Between the head of a delivery robot and its door, the front needs a cover that slopes down to a nose. It frames an open tray and hides a 3D sensor that watches the floor ahead.

Sizes are ahead of the axle and above the floor.

- Head: its lower front edge is 25 mm ahead, 860 mm up. Side trims stand 335.2 mm apart.
- Roof plate: top face at 710 mm, 4 mm thick, with 4.5 mm holes 88 mm each side, 150 mm ahead, and 130 mm each side, 36 mm ahead. Screws come from below.
- The door's top edge is at 704 mm, and the door swings out beneath.
- Tray: 296 x 83 mm in plan with 14 mm corners, its middle 98.5 mm ahead. Its collar is bonded under the cover.
- Sensor: eyes of 9 mm in a row 85 mm long, about 176 mm ahead and 721 mm up, looking 15 degrees downward.
- It may reach 200 mm ahead. 60 a year.

The cover is a set of flat facets with upright posts inside, and at 60 a year I print it in resin, then sand and paint it.

It is a 3 mm shell, open at the back, the sides and below, where head, trims and roof close it. Its upper edge stays 0.6 mm from the head, and at 334 mm wide it has the same seam to each trim. It ends at 706 mm, 2 mm over the door.

The main face slopes at 33 degrees from the head to the nose, whose rounded tip is 184 mm ahead. Below the tip the chin turns back by 15 degrees, so it lies square to the sensor's view. A slot of 104 x 13 mm there hides the sensor's body and shows the eyes in full. Its middle lies on their axis, 6.5 mm in front of them, which frees 45 degrees up and down from the middle of each eye. A slot only as high as the eyes, 9 mm, would free 35 degrees; set 1 mm too low, it would cover the top 1 mm of each eye and cut the view off 28 degrees above the axis. The nose's edges are rounded to 7 mm outside.

Four 10 mm posts stand on the roof, just outside the tray's collar. Each has a pilot hole 12.5 mm deep, and a 3.5 x 13 screw grips 9 mm of it.

The model, in OpenSCAD:

```openscad
// Fascia.

$fn = 64;

WALL = 3;
SEAM = 0.6;
HEAD_HALF = 167;
NECK = [-25, 860];
NOSE_TOP = [-155, 774];
NOSE_TIP = [-185, 729];
NOSE_FOOT = [-179, 706];
NOSE_R = 7;
NOSE_STEPS = 12;  // facets across each rounded edge of the nose
RECESS = [296, 83];
RECESS_Y = -98.5;
RECESS_R = 14;
TRAY_Z = 743;
ROOF_Z = 706;
ROOF_T = 4;
ROOF_TOP = ROOF_Z + ROOF_T;
FASCIA_BOSSES = [[-88, -150], [88, -150], [-130, -36], [130, -36]];
PILOT = 2.8;
eps = 0.01;

function unit(v) = v / norm(v);

// A plane as [unit normal, distance from the origin], moved inwards by inset.
function plane(p, n, inset = 0) = [unit(n), unit(n) * p - inset];

// The plane across the body through two points of the side profile, moved inwards by the nose's radius.
function side(a, b) = plane([0, a[0], a[1]], [0, b[1] - a[1], a[0] - b[0]], NOSE_R);

// The point where three planes meet.
function meet(p, q, r) =
    (p[1] * cross(q[0], r[0]) + q[1] * cross(r[0], p[0]) + r[1] * cross(p[0], q[0]))
    / (p[0] * cross(q[0], r[0]));

// Directions that round the edge between two planes.
function edge_round(p, q) =
    [for (i = [0:NOSE_STEPS]) unit((NOSE_STEPS - i) * p[0] + i * q[0])];

// Directions that round the corner between three planes.
function corner_round(p, q, r) =
    [for (i = [0:NOSE_STEPS], j = [0:NOSE_STEPS - i])
        unit(i * p[0] + j * q[0] + (NOSE_STEPS - i - j) * r[0])];

SLOPE = side(NECK, NOSE_TOP);
FRONT = side(NOSE_TOP, NOSE_TIP);
CHIN = side(NOSE_TIP, NOSE_FOOT);
FACET = plane([155, NOSE_TOP[0], NOSE_TOP[1]], [0.76, -0.62, 0.2], NOSE_R);
BACK = plane([0, 0, 0], [0, 1, 0]);
BELOW = plane([0, 0, ROOF_Z - 20], [0, 0, -1]);

// Corners on the +x side as [centre, directions]; the last three lie outside the body.
CORNERS = [
    [meet(SLOPE, FRONT, FACET), corner_round(SLOPE, FRONT, FACET)],
    [meet(FRONT, CHIN, FACET), corner_round(FRONT, CHIN, FACET)],
    [meet(SLOPE, BACK, FACET), edge_round(SLOPE, FACET)],
    [meet(CHIN, BELOW, FACET), edge_round(CHIN, FACET)],
    [meet(BACK, BELOW, FACET), [FACET[0]]]
];

// Puts children on the plane through a and b, with the origin at a and y pointing from b to a.
module on_side(a, b) {
    translate([0, a[0], a[1]])
        rotate([atan2(a[1] - b[1], a[0] - b[0]), 0, 0])
            children();
}

// The faceted body of the fascia, or the room inside it.
module nose(wall) {
    points = [
        for (way = [-1, 1], c = CORNERS, d = c[1])
            let (p = c[0] + (NOSE_R - wall) * d)
                [way * p[0], p[1], p[2]]
    ];
    intersection() {
        translate([-HEAD_HALF - wall / 2, NECK[0] - SEAM + wall - 200, ROOF_Z - wall])
            cube([2 * HEAD_HALF + wall, 200, 200]);
        hull()
            polyhedron(points, [for (i = [0:len(points) - 3]) [i, i + 1, i + 2]]);
    }
}

// An upright body of the recess's outline, between two depths under the slope.
module recess_wall(top, bottom) {
    intersection() {
        translate([0, RECESS_Y, TRAY_Z])
            linear_extrude(150)
                offset(r = RECESS_R)
                    square([RECESS[0] - 2 * RECESS_R, RECESS[1] - 2 * RECESS_R], center = true);
        on_side(NECK, NOSE_TOP)
            translate([-200, -200, -bottom])
                cube([400, 400, bottom - top]);
    }
}

module posts() {
    intersection() {
        for (p = FASCIA_BOSSES)
            translate([p[0], p[1], ROOF_TOP])
                cylinder(r = 5, h = 160);
        nose(WALL / 2);
    }
}

module slot(length, width) {
    hull()
        for (way = [-1, 1])
            translate([way * (length - width) / 2, 0])
                circle(d = width);
}

difference() {
    union() {
        difference() {
            nose(0);
            nose(WALL);
            recess_wall(-5, 10);
        }
        posts();
    }
    for (p = FASCIA_BOSSES)
        translate([p[0], p[1], ROOF_TOP - eps])
            cylinder(d = PILOT, h = 12.5 + eps);
    on_side(NOSE_TIP, NOSE_FOOT)
        translate([0, -10, -WALL - 1])  // on the axis of the sensor's eyes
            linear_extrude(WALL + 1 + eps)
                slot(104, 13);
}
```
